- Gear wheel in the third stage of a strong servo. Quantity 6,000 a year, one in each.
- Datum: its underside, z = 0.
- Driven by: a hardened 11-tooth pinion, module 0.3, profile shift +0.45, axis 9 mm away, teeth from z −0.3 to 2.6; ratio 49:11.
- Drives: a 12-tooth pinion, module 0.4, profile shift +0.5, pressed in from below. Its teeth are cut down to 5.2 mm across over 2.5 mm, and a shoulder meets the underside.
- Torque: 0.74 N m at stall, a third of that in regular use, both directions.
- Obstacles: a 6.6 mm shaft collar 11 mm from the axis; a gear below z −0.15; a bearing above z 2.7.
- Greased, inside a sealed case.

The torque gives 0.74 N m / 7.35 mm = 101 N at teeth of module 0.3, against a pinion of only 11 teeth. Flank pressure at stall is estimated at 1,700 MPa, still to be tested. That calls for a hard skin on a tough core: 16MnCr5, turned, broached, hobbed and then case-hardened.

The wheel has 49 teeth with a shift of −0.45, which answers the pinion's +0.45 and keeps the 9 mm centres. Its tips reach 15.03 mm and pass the neighbouring collar by 0.18 mm. The face is 2.5 mm wide, all of it covered by the pinion.

The hole is a 12-gap spline, 5.18 mm across. It grips the pinion's tips by 0.02 mm and leaves 0.01 mm on each flank, because the wheel moves a little in hardening. Torque passes through the teeth. Both mouths are countersunk to lead the pinion in.

The model, in FreeCAD:

```python
"""Third wheel."""

import math
import FreeCAD as App
import Part
from FreeCAD import Vector

EDGE_BREAK = 0.1
STAGES = [(0.3, 9, 43, 0.4, 0.015, 0.06), (0.3, 13, 47, 0.5, 0.015, 0.015), (0.3, 11, 49, 0.45, 0.015, 0.015), (0.4, 12, 43, 0.5, 0.008, 0.02)]  # 276 to 1
PRESSURE_ANGLE = 20
MOTOR_PINION, FIRST_PINION, SECOND_PINION, THIRD_PINION = [(m, z, shift, thin) for m, z, _, shift, thin, _ in STAGES]
FIRST_WHEEL, SECOND_WHEEL, THIRD_WHEEL, OUTPUT_WHEEL = [(m, z, -shift, thin) for m, _, z, shift, _, thin in STAGES]
STUB_D = {FIRST_PINION: 4.2, SECOND_PINION: 3.6, THIRD_PINION: 5.2}
STUB_TIGHT = 0.02
STUB_FLANK = 0.01
THIRD_WHEEL_T = 2.5


def polar(radius, degrees):
    return Vector(radius * math.cos(math.radians(degrees)), radius * math.sin(math.radians(degrees)), 0)


def arc(radius, start, end):
    return Part.makeCircle(radius, Vector(0, 0, 0), Vector(0, 0, 1), start, end)


def tip_d(gear):
    module, teeth, shift, _ = gear
    return module * (teeth + 2 + 2 * shift)


def root_d(gear):
    module, teeth, shift, _ = gear
    return module * (teeth - 2.5 + 2 * shift)


def half_tooth(gear, radius, play=0):
    """Half the angle that an involute tooth takes up at a radius, with play on each flank."""
    module, teeth, shift, thinning = gear
    pitch, pressure = module * teeth / 2, math.radians(PRESSURE_ANGLE)
    thickness = module * (math.pi / 2 + 2 * shift * math.tan(pressure)) - thinning + 2 * play
    there = math.acos(min(pitch * math.cos(pressure) / radius, 1))
    return math.degrees(thickness / (2 * pitch) + math.tan(pressure) - pressure - math.tan(there) + there)


def toothed(gear):
    """A spur gear's outline, with a tooth on +X."""
    module, teeth, *_ = gear
    root, tip = root_d(gear) / 2, tip_d(gear) / 2
    start = max(root, module * teeth / 2 * math.cos(math.radians(PRESSURE_ANGLE)))
    flank = [(r, half_tooth(gear, r)) for r in (start + (tip - start) * f for f in (0, 0.15, 0.4, 0.7, 1))]
    foot, land, pitch = flank[0][1], flank[-1][1], 360 / teeth
    edges = []
    for at in (k * pitch for k in range(teeth)):
        curves, feet = [], []
        for side in (-1, 1):
            curve = Part.BSplineCurve()
            curve.interpolate([polar(r, at + side * half) for r, half in flank])
            curves.append(curve.toShape())
            if start > root:
                feet.append([Part.makeLine(polar(root, at + side * foot), polar(start, at + side * foot))])
            else:
                feet.append([])
        edges += feet[0] + [curves[0], arc(tip, at - land, at + land), curves[1]] + feet[1]
        edges.append(arc(root, at + foot, at + pitch - foot))
    return Part.Face(Part.Wire(edges))


def stub_pilot_d(pinion):
    """The drill nearest to the base circle, so that the wheel clears the fillets that the hob leaves at the pinion's roots."""
    module, teeth, *_ = pinion
    return round(module * teeth * math.cos(math.radians(PRESSURE_ANGLE)), 1)


def stub_sink_d(pinion):
    return STUB_D[pinion] + 2 * EDGE_BREAK


def stub_hole(pinion):
    """The broached hole that takes a pinion's shortened teeth. It grips their tips."""
    inside, outside = stub_pilot_d(pinion) / 2, (STUB_D[pinion] - STUB_TIGHT) / 2
    side = [(r, half_tooth(pinion, r, STUB_FLANK)) for r in (inside, (inside + outside) / 2, outside)]
    foot, land, pitch = side[0][1], side[-1][1], 360 / pinion[1]
    edges = []
    for at in (k * pitch for k in range(pinion[1])):
        edges += Part.makePolygon([polar(r, at - half) for r, half in side]).Edges
        edges.append(arc(outside, at - land, at + land))
        edges += Part.makePolygon([polar(r, at + half) for r, half in side[::-1]]).Edges
        edges.append(arc(inside, at + foot, at + pitch - foot))
    return Part.Face(Part.Wire(edges))


gear = THIRD_WHEEL
face = THIRD_WHEEL_T
pinion = THIRD_PINION

sink = stub_sink_d(pinion) / 2
wheel = toothed(gear).extrude(Vector(0, 0, face))
wheel = wheel.cut(stub_hole(pinion).extrude(Vector(0, 0, face)))
wheel = wheel.cut(Part.makeCone(sink, 0, sink))
wheel = wheel.cut(Part.makeCone(0, sink, sink, Vector(0, 0, face - sink)))

result = wheel
Part.show(result)
```
